- Gives a hand-moved tray its resting places: a sprung ball in the fixed frame presses up against this part as it passes.
- Measure x from the tray's middle and heights down from its underside.
- Tray: M3 threads on one line at x ±215 and ±232.
- Ball: 8 mm steel, on that same line, pressed up with 11.5 N when it stands 1 mm out of its bush, and 1.7 N less for each mm that it rises. The bush that guides it ends 12 mm below the tray; the ball should stand nearly 1 mm out of it or more.
- Main places: x ±67.5 and ±202.5, clearly felt. Light places: eleven at 9 mm steps from 76.5 to 166.5.
- Leaving a main place should take 5 to 15 N.
- Neighbours leave 6 mm on each side of the line.
- Greased, near spilled liquids; tens of thousands of passes.
- 200 a year.

Two things matter: the slope of the notches and a surface that the ball won't dent. With flanks at 30° to the face, leaving a main notch takes 9 x tan 30° = 5 N at the start and 11 x tan 30° = 6 N where the ball reaches the flank's edge, plus friction.

As the ball leaves, one flank takes up to 12.5 N from its 4 mm radius, which by Hertz peaks near 1,200 MPa. Soft stainless would dent, so the bar is 17-4PH, milled and then age hardened. It also stands up to spills.

Main notches are 8 mm wide and let the ball rise 1.7 mm. The light ones are 4.8 mm wide and let it rise 0.8 mm, so the hand tells them apart. The roots have a 2 mm radius, smaller than the ball's, so the ball rests on the flanks and centres itself.

The section is 9.525 x 11.11 mm flat stock, which runs 0.9 mm above the bush. Four M3 heads are sunk into the running face, beyond the outer notches; the bar is 480 mm long.

The part in CadQuery (millimetres):

```python
"""Index bar.

z runs up from the notched face (0) to the tray's underside (11.11).
The line of threads and ball is at y = -11, in front of the tray's middle.
"""

from math import radians, tan
import cadquery as cq

CLEARANCE = {3: 3.4, 4: 4.5, 5: 5.5, 6: 6.6}
COUNTERBORE = {3: 6.5, 4: 7.8, 5: 9.5, 6: 11}
WELL = 9
STATION = 135
STATIONS = [STATION * (k - 1.5) for k in range(4)]
COLUMNS = [STATIONS[2] + WELL * k for k in range(1, 12)]  # the light places
BAR_L, BAR_W, BAR_H, BAR_Y = 480, 9.525, 11.11, -11  # index bar of bright flat stock, age hardened and greased
NOTCH, COLUMN_NOTCH, FLANK, NOTCH_R = 4, 2.4, 30, 2  # half widths, slope from the bar's face, root radius
BAR_SCREW_M, BAR_SCREW_GRIP = 3, 8


def both(x):
    return -x, x


notches = sorted([(x, NOTCH) for x in STATIONS] + [(x, COLUMN_NOTCH) for x in COLUMNS])
side = [(-BAR_L / 2, BAR_H), (-BAR_L / 2, 0)]
for x, half in notches:
    side += [(x - half, 0), (x, half * tan(radians(FLANK))), (x + half, 0)]
side += [(BAR_L / 2, 0), (BAR_L / 2, BAR_H)]

bar = (
    cq.Workplane("XZ", origin=(0, BAR_Y, 0))
    .polyline(side)
    .close()
    .extrude(BAR_W / 2, both=True)
    .edges("|Y")
    .filter(lambda e: 0.1 < e.Center().z < BAR_H / 2)
    .fillet(NOTCH_R)
)

# Screw holes, counterbored from the notched face
bar = (
    bar.faces("<Z")
    .workplane(origin=(0, BAR_Y, 0))
    .pushPoints([(x, 0) for x in (*both(BAR_L / 2 - 8), *both(BAR_L / 2 - 25))])
    .cboreHole(CLEARANCE[BAR_SCREW_M], COUNTERBORE[BAR_SCREW_M], BAR_H - BAR_SCREW_GRIP)
)

result = bar
```
